This is the upper half of a small suction fan's housing in a toy. Datum: centre of the motor's front face; x runs along the motor, away from the impeller; the joint with the lower half is z = 0, mm.

- Motor: can 20.1 across, 15.1 over its level flats, 25 long, front boss 6.1 × 1.6. On its rear are a boss 6.1 × 1.5 and two terminals, 3 long and 2 high, at y ±6.6.
- Impeller: 35 across, x −2.4 to −11.4, 11,000 rpm. It draws air in at its −x end and throws it out at the rim.
- Lower half: ears at (4.9, −16), (18.4, 16) and (−71.6, −10.8), each with a 2.9 hole in a recess 5 across and 1.3 deep.
- Inlet gasket: on the plane y −9.9, centred at x −47.6, opening 22 wide and up to z 5, rim 3 wide. Children's fingers can reach this opening.
- Toy's roof: z 20.7 over the impeller.

One per toy, 100,000 a year.

Splitting the housing at shaft height lets motor and impeller drop in as one unit, and it turns every opening into a notch at the joint. The cover is therefore a straight-pull ABS moulding without slides.

The impeller's chamber has a radius of 18.6 mm, 1.1 mm clear of the blades. With a 1.4 mm wall it tops out at z = 20, just under the roof. Outlets 7 mm wide and 9 mm high open on both sides of it. A duct 14 mm wide leads from the inlet to the impeller's open end.

Across the inlet I leave upright bars 1.2 mm thick with gaps of 3.2 mm, to keep small fingers from the blades. A flat frame round it gives the gasket its 3 mm seat. Beside the ear at x −71.6 only 1.8 mm of that is flat: the ear's flank stands up to 0.5 mm proud of the outer 1.2 mm. The seal hardly feels it: the dust cup's spout, which squeezes the sponge by 0.9 mm of its 3, ends at x −60.6, where the flank is less than 0.1 mm proud. Beyond that nothing presses on the sponge, and it gives way.

The motor's room follows its flats with 0.05 mm of play, so the can cannot turn. Dowels of 4.8 mm on the ears drop into the lower half's recesses and line up the two halves of the chamber.

The model, in CadQuery:

```python
"""Fan cover."""

from math import atan2, degrees, hypot, radians, tan
import cadquery as cq

THIN = 1.4  # inner housings
DRAFT = 1
RIB_DRAFT = 0.6
PORT_X = 13
PORT_HALF = 11
PORT_RIM = 3
GASKET_T, GASKET_SQUEEZE = 3, 0.9  # closed-cell EPDM sponge, soft: it pushes back with 3 N
CLEAR_D = 2.9
LUG_D, LUG_HIGH, DOWEL_D, DOWEL_H = 7, 2.2, 4.8, 1.2
MOTOR_D = 20.1
MOTOR_FLATS = 15.1
MOTOR_L = 25
MOTOR_BOSS_D = 6.1
MOTOR_TAB_Y = 6.6
CRADLE_HALF, CRADLE_H = MOTOR_D / 2 + 0.15, MOTOR_FLATS / 2 + 0.05
FAN_AT = (1, 47.6, 29.5)  # this part's origin in the toy, whose x runs along this part's -y and whose y runs along its x; PORT_X is the toy's too
CHAMBER_R, CHAMBER_X, DUCT_HALF, DUCT_Z = 18.6, (THIN, 12.5), 7, 5
OUTLET_W, OUTLET_H, GRATE_PITCH, GRATE_T = 7, 9, 4.4, 1.2
FAN_LUGS = ((4.9, -16), (18.4, 16), (-71.6, -10.8))
SNOUT_X = -FAN_AT[1]  # the fan housing's port
SNOUT_Y = PORT_X - GASKET_T + GASKET_SQUEEZE - FAN_AT[0]  # on the -y side of the housing


def lean(height, draft=DRAFT):
    return abs(height) * tan(radians(draft))


def block(x0, x1, y0, y1, z0, z1, draft=DRAFT, r=0):
    plan = cq.Sketch().rect(x1 - x0, y1 - y0)
    if r:
        plan = plan.vertices().fillet(r).reset()
    return (
        cq.Workplane("XY", origin=((x0 + x1) / 2, (y0 + y1) / 2, z0))
        .placeSketch(plan)
        .extrude(z1 - z0, taper=draft)
    )


def slot(a, b, width, z0, z1, draft=DRAFT):
    """Round-ended, between the centres a and b."""
    dx, dy = b[0] - a[0], b[1] - a[1]
    return (
        cq.Workplane("XY", origin=((a[0] + b[0]) / 2, (a[1] + b[1]) / 2, z0))
        .slot2D(hypot(dx, dy) + width, width, degrees(atan2(dy, dx)))
        .extrude(z1 - z0, taper=draft)
    )


def pillar(at, d, z0, z1, draft=DRAFT):
    return (
        cq.Workplane("XZ")
        .polyline([(0, z0), (d / 2, z0), (d / 2 - lean(z1 - z0, draft), z1), (0, z1)])
        .close()
        .revolve(360, (0, 0, 0), (0, 1, 0))
        .translate((at[0], at[1], 0))
    )


def roller(centre, d, length):
    """A level cylinder along x."""
    return (
        cq.Workplane("XY")
        .cylinder(length, d / 2)
        .rotate((0, 0, 0), (0, 1, 0), 90)
        .translate(centre)
    )


def cradle(x):
    """Room of a 130 motor whose front face lies at x: can, boss and terminals."""
    can = block(x - 0.08, x + MOTOR_L + 0.15, -CRADLE_HALF, CRADLE_HALF, -1, CRADLE_H, RIB_DRAFT)
    tabs = block(x + MOTOR_L - 1, x + MOTOR_L + THIN + 0.6, -MOTOR_TAB_Y - 1.5, MOTOR_TAB_Y + 1.5, -1, MOTOR_BOSS_D / 2 + 0.4)
    return [can, tabs, roller((x - 0.8, 0, 0), MOTOR_BOSS_D + 0.1, 2 * THIN)]


def motor_box(x):
    return block(x - THIN, x + MOTOR_L + THIN + 0.1, -CRADLE_HALF - THIN, CRADLE_HALF + THIN, 0, CRADLE_H + THIN, r=1.5)


def lugs(places, roots):
    """Ears for the screws, with dowels."""
    ears = [slot(root, at, LUG_D, 0, LUG_HIGH, 2) for at, root in zip(places, roots)]
    return ears + [pillar(at, DOWEL_D, 0.1, -DOWEL_H, 5) for at in places]


def fan_chamber(grow, start):
    return roller((-7, 0, 0), 2 * (CHAMBER_R + grow), 30).intersect(
        block(-CHAMBER_X[1] - grow - 0.2, -CHAMBER_X[0] + grow + 0.05, -25, 25, start, 25, RIB_DRAFT)
    )


def fan_rooms():
    """Chamber with its radial outlets, duct, grated port and motor."""
    middle = -sum(CHAMBER_X) / 2
    duct = block(SNOUT_X - PORT_HALF, -CHAMBER_X[1] + 1, -DUCT_HALF, DUCT_HALF, -1, DUCT_Z, r=1)
    grate = [
        block(x - (GRATE_PITCH - GRATE_T) / 2, x + (GRATE_PITCH - GRATE_T) / 2, -SNOUT_Y - 0.5, -DUCT_HALF + 1, -1, DUCT_Z)
        for x in (SNOUT_X + k * GRATE_PITCH for k in range(-2, 3))
    ]
    outlets = block(middle - OUTLET_W / 2, middle + OUTLET_W / 2, -CHAMBER_R - 2.5, CHAMBER_R + 2.5, -1, OUTLET_H, 2)
    return [fan_chamber(0, -1), duct, *grate, outlets, *cradle(0)]


half = (
    fan_chamber(THIN, 0)
    .union(motor_box(0))
    .union(block(SNOUT_X - PORT_HALF - THIN, -CHAMBER_X[1], -DUCT_HALF - THIN, DUCT_HALF + THIN, 0, DUCT_Z + THIN, r=1))
    .union(block(SNOUT_X - PORT_HALF - PORT_RIM, SNOUT_X + PORT_HALF + PORT_RIM, -SNOUT_Y, -DUCT_HALF - 1, 0, DUCT_Z + PORT_RIM))  # the gasket's seat
)
for lug in lugs(FAN_LUGS, [(max(x, SNOUT_X - PORT_HALF + 2), y / abs(y) * 4.5) for x, y in FAN_LUGS]):
    half = half.union(lug)
for room in fan_rooms():
    half = half.cut(room)

lug_holes = cq.Workplane("XY", origin=(0, 0, -3)).pushPoints(FAN_LUGS).circle(CLEAR_D / 2).extrude(6)
result = half.cut(lug_holes)
```
